A steel shaft turns the ABS wheel of a cleaning pad, and this hub carries up to 2.4 N m between them, reversing at every step. Heights count from the floor of the wheel's pocket. The pocket is 4.9 mm deep and will be moulded to the hub's outline, within a 16 mm circle. The shaft is 6 mm across with two flats 4.6 mm apart; it ends at 0.3 mm, and its flats end in shoulders at 6.0 mm. An M3 screw through the floor clamps wheel and hub against these shoulders. Water from the cloth reaches it. The yearly need is 120,000.

Straight on the shaft's flats, ABS would see about 200 MPa at 2.4 N m and crush. A hexagon 12 mm across flats brings that down to about 23 MPa at its corners once it has bedded in.

The section is the same all the way up, so the hub is pressed from steel powder in one level and sintered, with no machining. It is zinc plated against the damp, after its pores have been sealed with resin; open pores would hold salts from the plating bath and rust under the zinc.

It is 6 mm high, to reach from the pocket's floor to the shaft's shoulders; the shaft then ends 0.3 mm short of the floor, and the screw really clamps. The bore has 0.05 mm of clearance on each side. Its round sides have lead-ins at both ends, but the flats run through to the end faces, because their ends are what bears on the shoulders.

CAD program (build123d, mm):

```python
"""Wheel hub. The floor of the wheel's pocket, from which heights count, lies at Z = 8."""

from build123d import *

DRAFT = 1.0
LEAD_IN, LAND = 0.4, 0.15  # chamfer at a seat's mouth, and the flat that ends it in a sintered piece
HUB_AF = 12.0
HUB_Z = 8.0
HUB_H = 6.0
SHAFT_D = 6.002
COLLAR_D = 8.0
HUB_FLAT = 2.3
HUB_BORE_FLAT = HUB_FLAT + 0.05
CUT, KEEP = Mode.SUBTRACT, Mode.INTERSECT


def prism(outline, z0, z1, draft=DRAFT, mode=Mode.ADD):
    """An outline at z0, extruded to z1 and narrowing on the way."""
    for face in outline.faces():
        face = face if face.normal_at().Z * (z1 - z0) > 0 else -face
        extrude(face.moved(Pos(Z=z0)), abs(z1 - z0), taper=draft, mode=mode)


def sintered_bore(outline, z0, z1):
    """A bore with a lead-in at each end; outline(grown) gives its section."""
    prism(outline(0), z0, z1, 0, CUT)
    for z, inward in ((z0, 1), (z1, -1)):
        prism(outline(LEAD_IN + LAND), z, z + inward * LEAD_IN, 45, CUT)


def rectangle(x0, x1, y0, y1, radius=0.0):
    with BuildSketch() as sketch, Locations(((x0 + x1) / 2, (y0 + y1) / 2)):
        if radius:
            RectangleRounded(abs(x1 - x0), abs(y1 - y0), radius)
        else:
            Rectangle(abs(x1 - x0), abs(y1 - y0))
    return sketch.sketch


def hexagon(across, angle=0):
    with BuildSketch() as sketch:
        RegularPolygon(across / 2, 6, major_radius=False, rotation=angle)
    return sketch.sketch


def hub_bore(grown=0.0):
    flat = HUB_BORE_FLAT + grown
    with BuildSketch() as bore:
        Circle(SHAFT_D / 2 + 0.05 + grown)
        Rectangle(2 * flat, 2 * SHAFT_D, mode=KEEP)
    return bore.sketch


with BuildPart() as hub:
    prism(hexagon(HUB_AF), HUB_Z, HUB_Z + HUB_H, 0)
    sintered_bore(hub_bore, HUB_Z, HUB_Z + HUB_H)
    # The flats run on through the lead-ins, since their ends bear on the shaft's shoulders
    for side in (1, -1):
        prism(rectangle(side * HUB_BORE_FLAT, side * COLLAR_D / 2, -SHAFT_D / 2, SHAFT_D / 2), HUB_Z, HUB_Z + HUB_H, 0)

result = hub.part
```
